Silt is sucked into a 900 mm wide dredging hood through this removable screen. It must let 15 mm stones through, but nothing that could wedge in the 19 mm gap between auger and hood behind it. It covers two flat openings that meet in a horizontal crease at 45°: 195 mm up from the crease and 141 mm down. Eight M8 threads at 104.5 mm pitch lie 15.1 mm inside the top edge, and eight more inside the bottom edge. Two further pairs stand at ±432 mm from the middle, 82 mm above and 52 mm below the crease. Some 180 m³/h flow through it, and the machine may push it into the ground with 4 kN, about all that its tracks can grip. Sixty a year, for fresh water and grit.

The slot's width follows from the two stone sizes: 17 mm passes a 15 mm stone and stays under the 19 mm gap. Round holes of 17 mm would give less open area, so I make slots 48 mm long that run up the slope. Left open over that length, they would miss the brief: a flat stone 16 mm thick and 45 mm wide would slip through and could wedge across the 19 mm gap. So each slot has a 14 mm bridge across its middle, which leaves two 17 mm squares; only a long stone that comes end-on can still jam, as with any hole that passes 15 mm, or a thin flake, say 20 mm wide and 4 mm thick, that slips through a square from corner to corner.

There are 32 across and five rows, two below the crease and three above. Together they open 0.092 m², and 180 m³/h enter at 0.54 m/s. Without the bridges it would be 0.131 m² and 0.38 m/s, slow enough not to pin every leaf; with them, more leaves will cling. The webs between slots are 9.5 mm wide, and 8 mm stays between rows.

The screen is one 3 mm S235 sheet, laser-cut flat and bent once. The fold makes a stiff spine across the width where it stands out furthest, so I keep the slots 10 mm away from it. Twenty 9 mm holes hold the sheet on all sides. People lift it off by hand, and the laser leaves its outer edges sharp, so they are broken by 0.3 mm all round before it is painted.

The model, in build123d:

```python
"""Grille. The origin is on the auger's axis at mid-width, 144 mm behind the crease and 12 mm below it; X runs aft, Y up, Z across the machine."""

import math
from build123d import *

SIDES = (1, -1)  # the two halves of the width, about the middle
WELD_GAP = 0.2
EDGE_BREAK = 0.3  # on the cut edges that a hand meets
CLEAR = {3: 3.4, 5: 5.5, 6: 6.6, 8: 9, 10: 11, 12: 13.5, 16: 17.5}  # clearance holes, ISO 273
HOOD_W = 900
HOOD_R = 128
HOOD_T = 4
END_T = 8
HOOD_IN = HOOD_W - 2 * END_T
ROOF, BROW, CHIN, SOLE = (HOOD_R, 58), (122, 143), (141, 188), (HOOD_R, 270)
GRILLE_T, GRILLE_R, SLOT, SLOT_PITCH, SLOTS, SLOT_MARGIN = 3, 3, (48, 17), (56, 26.5), 32, 10
SLOT_BRIDGE = 14  # across the middle of each slot: it leaves two squares, which stop flat stones
GRILLE_SCREWS = 8
GRILLE_PITCH = 104.5
BAR_W = 22
BAR_EDGE = BAR_W / 2 + HOOD_T + WELD_GAP / 2
TAB, TAB_UPPER, TAB_LOWER = (30, 20), 82, 52  # the side screws, from the crease
TAB_X = (HOOD_IN - TAB[1]) / 2


def polar(radius, angle):
    return Vector(radius * math.cos(math.radians(angle)), radius * math.sin(math.radians(angle)))


def meet(a, b):
    """The corner between two flat sides of the hood."""
    u, v = polar(1, a[1]), polar(1, b[1])
    return Vector(a[0] * v.Y - b[0] * u.Y, b[0] * u.X - a[0] * v.X) / u.cross(v).Z


def row(count, pitch):
    return [(k - (count - 1) / 2) * pitch for k in range(count)]


def left_of(way):
    return Vector(-way.Y, way.X).normalized()


def folds(path, thick, radius):
    """The bends of a sheet whose underside follows path, with the metal to its left: angle, start, end and centre of each."""
    points, found = [Vector(p) for p in path], []
    for a, b, c in zip(points, points[1:], points[2:]):
        u, v = (b - a).normalized(), (c - b).normalized()
        turn = math.atan2(u.cross(v).Z, u.dot(v))
        under = radius + thick * (turn > 0)
        back = under * math.tan(abs(turn) / 2)
        found.append((math.degrees(turn), b - u * back, b + v * back, b - u * back + left_of(u) * math.copysign(under, turn)))
    return found


def strip(path, thick, radius):
    """The section of a bent sheet."""
    points = [Vector(p) for p in path]
    lefts = [left_of(b - a) for a, b in zip(points, points[1:])]
    with BuildSketch() as section:
        with BuildLine():
            for lift in (0, thick):
                here = points[0] + lefts[0] * lift
                for k, (turn, start, end, centre) in enumerate(folds(path, thick, radius)):
                    Line(here, start + lefts[k] * lift)
                    here = TangentArc(start + lefts[k] * lift, end + lefts[k + 1] * lift, tangent=points[k + 1] - points[k]) @ 1
                Line(here, points[-1] + lefts[-1] * lift)
            for end in (0, -1):
                Line(points[end], points[end] + lefts[end] * thick)
        make_face()
    return section.sketch


def flange(path, k):
    """The underside of a bent sheet's flange k: X along the path from its corner, Z into the metal."""
    way = Vector(path[k + 1]) - Vector(path[k])
    return Plane(Vector(path[k]), way, left_of(way))


HOOD_TOP, HOOD_CREASE, HOOD_LIP = meet(ROOF, BROW), meet(BROW, CHIN), meet(CHIN, SOLE)
GRILLE_PATH = [HOOD_LIP, HOOD_CREASE, HOOD_TOP]
CHIN_L, BROW_L = (HOOD_CREASE - HOOD_LIP).length, (HOOD_TOP - HOOD_CREASE).length
CHIN_SCREWS = [(BAR_EDGE, x) for x in row(GRILLE_SCREWS, GRILLE_PITCH)] + [(CHIN_L - TAB_LOWER, s * TAB_X) for s in SIDES]
BROW_SCREWS = [(BROW_L - BAR_EDGE, x) for x in row(GRILLE_SCREWS, GRILLE_PITCH)] + [(TAB_UPPER, s * TAB_X) for s in SIDES]

with BuildPart() as grille:
    extrude(strip(GRILLE_PATH, GRILLE_T, GRILLE_R), HOOD_W / 2, both=True)
    chamfer(grille.edges().filter_by(lambda e: (e @ 0.5 - HOOD_CREASE).length > SLOT_MARGIN), EDGE_BREAK)  # all round, but not along the fold
    first = SLOT_MARGIN + SLOT[0] / 2
    for k, rows, screws in ((0, [CHIN_L - first - n * SLOT_PITCH[0] for n in range(2)], CHIN_SCREWS), (1, [first + n * SLOT_PITCH[0] for n in range(3)], BROW_SCREWS)):
        with BuildSketch(flange(GRILLE_PATH, k)):
            with Locations(*[(u + v, x) for u in rows for v in row(2, (SLOT[0] + SLOT_BRIDGE) / 2) for x in row(SLOTS, SLOT_PITCH[1])]):
                Rectangle((SLOT[0] - SLOT_BRIDGE) / 2, SLOT[1])
            with Locations(*screws):
                Circle(CLEAR[8] / 2)
        extrude(amount=GRILLE_T, mode=Mode.SUBTRACT)

result = grille.part
```
